- First length of the arm that joins a climbing robot's swivelling hub to its safety rope.
- Hub: a square tongue, 38.6 mm across with chamfered edges, reaches 66 mm into the part. It has 9 mm cross holes 20 and 50 mm from the part's mouth, and the arm must come off there for transport.
- Next length: 45 mm square S355 tube with a 2 mm wall, rising at 45° away from the glass and joined for good. The two axes meet 134 mm from the mouth, with a 3 mm S355 plate in the joint. The plate has a 12 mm vent, through which air and zinc run when the arm is galvanised.
- Worst load: a 3.6 kN catch, parallel to this part's axis and 200 mm nearer the glass.
- Rain and spray, for years. 20 a year.

The next length is S355 tube, so this one is too: the joint can be welded, and the whole arm galvanised and coated afterwards. It is 45 mm square tube, sawn square at the mouth and to 22.5° at the other end. On its axis it stops 1.6 mm short of the meeting point, which leaves room for half the plate.

The catch bends it with 3,600 N × 0.2 m = 720 N m. With a 3 mm wall the section modulus is 6,620 mm³, so bending puts 109 MPa in it. The pull itself, on 504 mm², adds 7 MPa: 116 MPa in all, where S355 yields at 355 MPa. A 2 mm wall would bear the bending too, but the tongue also presses on the walls from inside, with at least 720 N m / 66 mm = 11 kN at each end of its reach. The third millimetre is for that. It leaves 39 mm inside, 0.2 mm a side round the tongue.

That gap holds only at nominal size. Welded tube has a seam bead inside, its outside may be 0.5 mm under size, and the zinc takes about 0.07 mm a side, so the tongue may not go in. Before the arm is welded, the bead must be ground flush for 70 mm from the mouth, and the tube cut from a bar that measures 39.0 to 39.3 mm inside; one 6 m bar makes two years' arms. Runs of zinc in the mouth are filed off.

The two 9 mm holes for M8 bolts go through the side walls at mid-height, where bending hardly loads them.

The model, in build123d:

```python
"""Arm root."""

import itertools
import math
from typing import NamedTuple
from build123d import *

DOWN = (0, 0, -1)
TOP = (Align.CENTER, Align.CENTER, Align.MAX)
ARM_W, ARM_WALLS, ARM_START = 45, (3, 2, 2, 2, 2), (46, 355)
MITRE_T = 3
ARM_PATH = [(134, 0), (68, 45), (690, 0), (139, -45), (115, -90)]  # length, slope
TONGUE_BOLTS = (66, 96)
WING_BOLT_ZS = (208, 246)
CLEARANCE = {3: 3.4, 4: 4.5, 5: 5.5, 6: 6.6, 8: 9, 10: 11, 12: 13}


class Bore(NamedTuple):
    """A hole from a face: drilled, reamed, bored or tapped. A blind thread is drilled three pitches deeper."""

    at: tuple
    along: tuple
    d: float
    depth: float
    kind: str = "drill"
    pitch: float = 0
    sink: float = 0
    blind: bool = False

    @property
    def mouth(self):
        return facing(self.at, -Vector(self.along))


def facing(at, way):
    return Plane(origin=at, z_dir=way).location


def clear(spots, m, depth, along=DOWN, sunk=False):
    return [Bore(at, along, CLEARANCE[m], depth, sink=2.24 * m if sunk else 0) for at in spots]


def drill(*tables):
    """Cuts these holes in the part that is being built."""
    for _, alike in itertools.groupby(itertools.chain(*tables), key=lambda h: h[2:]):
        alike = list(alike)
        hole = alike[0]
        with Locations([h.mouth for h in alike]):
            Cylinder(hole.d / 2, hole.depth, align=TOP, mode=Mode.SUBTRACT)
            if hole.blind:
                Cylinder((hole.d - hole.pitch) / 2, hole.depth + 3 * hole.pitch, align=TOP, mode=Mode.SUBTRACT)
            if hole.sink:
                Cone(hole.d / 2, hole.sink / 2, (hole.sink - hole.d) / 2, align=TOP, mode=Mode.SUBTRACT)


def polar(r, angle, about=(0, 0)):
    return about[0] + r * math.cos(math.radians(angle)), about[1] + r * math.sin(math.radians(angle))


def rounded(corners, radius):
    with BuildSketch() as outline:
        area = sum(p[0] * q[1] - p[1] * q[0] for p, q in zip(corners, corners[1:] + corners[:1]))
        Polygon(*(corners if area > 0 else corners[::-1]), align=None)
        if radius:
            fillet(outline.vertices(), radius)
    return outline.sketch


ARM_KNEES = [ARM_START]
for length, slope in ARM_PATH:
    ARM_KNEES.append(polar(length, slope, ARM_KNEES[-1]))
ARM_TURNS = [0, *(b[1] - a[1] for a, b in zip(ARM_PATH, ARM_PATH[1:])), 0]


def across_arm(spots, m):
    return clear([(x, 0, ARM_W / 2) for x in spots], m, ARM_W)


ARM_HOLES = [  # all lie across, where bending leaves the wall unloaded
    across_arm([y - ARM_START[0] for y in TONGUE_BOLTS], 8),
    [],
    across_arm([66, ARM_PATH[2][0] - 40], 12),
    across_arm([ARM_PATH[3][0] / 2], 12),
    across_arm([ARM_KNEES[4][1] - z for z in WING_BOLT_ZS], 8),
]


def arm_span(k):
    """Where a length begins and ends: it stops short of each knee by half the mitre plate."""
    start, end = (MITRE_T / 2 / math.cos(math.radians(turn / 2)) if turn else 0 for turn in ARM_TURNS[k:k + 2])
    return start, ARM_PATH[k][0] - end


k = 0

(low, high), half, inside = arm_span(k), ARM_W / 2, ARM_W - 2 * ARM_WALLS[k]
start, end = (half * math.tan(math.radians(turn / 2)) for turn in ARM_TURNS[k:k + 2])
with BuildPart() as tube:
    extrude(rounded([(low - start, -half), (high + end, -half), (high - end, half), (low + start, half)], 0), amount=half, both=True)
    Box(4 * high, inside, inside, mode=Mode.SUBTRACT)
    drill(ARM_HOLES[k])

result = tube.part
```
